A driven wheel's arm is pressed down by a coil spring; this part guides the spring, holds its upper end and limits the arm's drop. Robot use, indoors, 20 a year.

Datum: the underside of the deck's plastic skin, z up. The skin is 9 mm thick with a 12.5 mm hole; a wide M6 washer and screw hold from above. The spring is 20 mm outside and 16.8 mm inside, 71 mm free, 1.3 N/mm, and must push with about 46 N when its seat on the arm is at z −38. Below the seat this part passes through a 16 mm hole in the arm, down to z −51.5.

The arm turns about an axis 52 mm ahead at z −50, 4.5° up and 7.7° down. At full drop its underside must land on a 22 mm washer, screwed on from below with M6, at z −60. With the robot lifted, that stop carries about 60 N.

Every feature is round about one axis, so the post is turned from 6061-T6 bar and tapped M6 at both ends.

For 46 N the spring must be squeezed by 35 mm, to 36 mm. With the arm's seat at z −38, its upper end belongs at z −2, which makes the flange 2 mm thick. The flange is 24 mm across, wider than the spring. A 16 mm spigot, 5 mm long, centres the coil.

Above the flange a 12 mm boss fills the skin's 9 mm, so the upper screw clamps on metal and not on plastic.

The shank is 12 mm, which leaves 2 mm all round in the arm's hole; the tilting arm uses up about 1.2 mm of it. It ends at z −60, where the washer catches the arm. The 60 N stop load is trivial for an M6, which has 16 mm of thread.

The part in build123d (millimetres):

```python
"""Spring post."""

from build123d import *

SKIN = 9
BOSS_D = 12
POST_D, POST_L, POST_FLANGE, POST_SPIGOT, POST_TAP = 12, 60, (24, 2), (16, 5), 16  # the post seats the spring, and the washer on its end stops the arm's drop


def outline(corners, on=Plane.XZ):
    """A polygon; a corner's third number rounds it."""
    with BuildSketch(on) as sketch:
        Polygon(*[c[:2] for c in corners], align=None)
        for x, y, radius in (c for c in corners if len(c) == 3):
            fillet(sketch.vertices().sort_by_distance((x, y, 0))[0], radius)
    return sketch.sketch


DOWN = (Align.CENTER, Align.CENTER, Align.MAX)
POST_SHANK = [  # from each end to the flange; z = 0 under the deck's skin
    (POST_D / 2 - 0.5, -POST_L), (POST_D / 2, 0.5 - POST_L), (POST_D / 2, -POST_FLANGE[1] - POST_SPIGOT[1]), (POST_SPIGOT[0] / 2 - 1, -POST_FLANGE[1] - POST_SPIGOT[1]),
    (POST_SPIGOT[0] / 2, 1 - POST_FLANGE[1] - POST_SPIGOT[1]), (POST_SPIGOT[0] / 2, -POST_FLANGE[1]), (POST_FLANGE[0] / 2, -POST_FLANGE[1])]
POST_HEAD = [(BOSS_D / 2 - 0.5, SKIN), (BOSS_D / 2, SKIN - 0.5), (BOSS_D / 2, 0), (POST_FLANGE[0] / 2, 0)]

with BuildPart() as post:
    revolve(outline([(0, -POST_L), *POST_SHANK, *POST_HEAD[::-1], (0, SKIN)]), Axis.Z)
    with Locations(Location((0, 0, SKIN)), Location((0, 0, -POST_L), (180, 0, 0))):
        Cylinder(3, POST_TAP, align=DOWN, mode=Mode.SUBTRACT)
        Cylinder(2.5, POST_TAP + 3, align=DOWN, mode=Mode.SUBTRACT)

result = post.part
```
